In an air-driven therapy glove, a soft bellows tube runs along each finger. This part closes its rear end and lets the air in. Datum: the middle of the rearmost clip, on the tube's axis.

- In front: the tube's socket, 12.6 mm bore and 4 mm deep, its mouth 2 mm behind the datum. It is soft TPU with a 0.7 mm wall.
- The joint must be airtight and is made last, from outside. Nothing can then be put inside the tube to support it.
- Around it: a clip that ends 3.5 mm behind the datum. From 2 mm behind the datum it is recessed to 16.2 mm wide.
- Behind: silicone hose, 4 mm bore, 7 mm outside, pushed on by hand.
- Air at +80 and −60 kPa, which gives an end push of about 10 N.
- Yearly need: 150,000.

I RF weld the joint to make it airtight, and that settles the material: TPU fuses with the tube, and a hard grade of 60 Shore D can back the joint from inside while the ring electrodes press on it.

The spigot is 12.56 mm across and 4 mm long, so it slips into the socket with 0.04 mm play. Its wall of about 1.3 mm is almost twice the socket's. A 0.3 mm chamfer leads it in.

Behind it a flange, 16 mm across and 1.5 mm thick, stops at the socket's mouth and fills the clip's recess. Under suction it bears on the clip. Under pressure the weld takes the 10 N push, which is only 0.06 MPa over its 158 mm².

The hose barb is 6.5 mm long with a 5 mm crest, which stretches the 4 mm hose by a quarter. I injection-mould the part. The hollow spigot and the 2.2 mm air bore both widen toward the front, so one core draws out of them; two slides form the barb.

CAD program (CadQuery, mm):

```python
"""Root connector. Closes the bellows tube's rear end, and carries the barb for its hose."""

import cadquery as cq

CLIP_L = 7
VALLEY_D = 12.4
BELLOWS_WALL = 0.6  # TPU of 80 Shore A
BORE_D = VALLEY_D - 2 * BELLOWS_WALL
LAP_D = 12.6
LAP_L = 4
LAP_PLAY = 0.04
CLIP_W = 16
BARB_D, BARB_L, BARB_BORE = 5, 6.5, 2.2  # for hose of 4 mm bore


def across(y):
    """The plane square to Y at y, facing +Y; its x is X and its y is -Z."""
    return cq.Plane(origin=(0, y, 0), xDir=(1, 0, 0), normal=(0, 1, 0))


def lap_spigot():
    """The inner half of a welded lap, along +Z from z = 0, not yet bored. It slips into the bellows tube's socket, up to its shoulder."""
    return (
        cq.Workplane("XY")
        .circle((LAP_D - LAP_PLAY) / 2)
        .extrude(LAP_L)
        .faces(">Z")
        .edges()
        .chamfer(0.3)
    )


def barb(length=BARB_L, d=BARB_D, step=0.3):
    """A hose barb along +Z from z = 0, not yet bored."""
    return (
        cq.Workplane("XZ")
        .polyline([
            (0, 0),
            (d / 2 - step, 0),
            (d / 2 - step, length - 3),
            (d / 2, length - 3),
            (d / 2, length - 2.4),
            (d / 2 - 2 * step + 0.05, length),
            (0, length),
        ])
        .close()
        .revolve(360, (0, 0, 0), (0, 1, 0))
    )


spigot = lap_spigot().rotate((0, 0, 0), (1, 0, 0), -90).translate((0, -LAP_L / 2, 0))
nipple = barb().rotate((0, 0, 0), (1, 0, 0), 90).translate((0, -CLIP_L / 2, 0))
lap_bore = cq.Solid.makeCone(
    BORE_D / 2 - 0.7, BORE_D / 2 - 0.6, LAP_L,
    pnt=cq.Vector(0, -LAP_L / 2, 0), dir=cq.Vector(0, 1, 0),
)
barb_bore = cq.Solid.makeCone(
    BARB_BORE / 2 + 0.12, BARB_BORE / 2, CLIP_L / 2 + BARB_L,
    pnt=cq.Vector(0, 0, 0), dir=cq.Vector(0, -1, 0),
)

# TPU of 60 Shore D
root = (
    cq.Workplane(across(-LAP_L / 2))
    .circle(CLIP_W / 2)
    .extrude(-(CLIP_L - LAP_L) / 2)
    .union(spigot)
    .cut(lap_bore)
    .union(nipple)
    .cut(barb_bore)
)

result = root
```
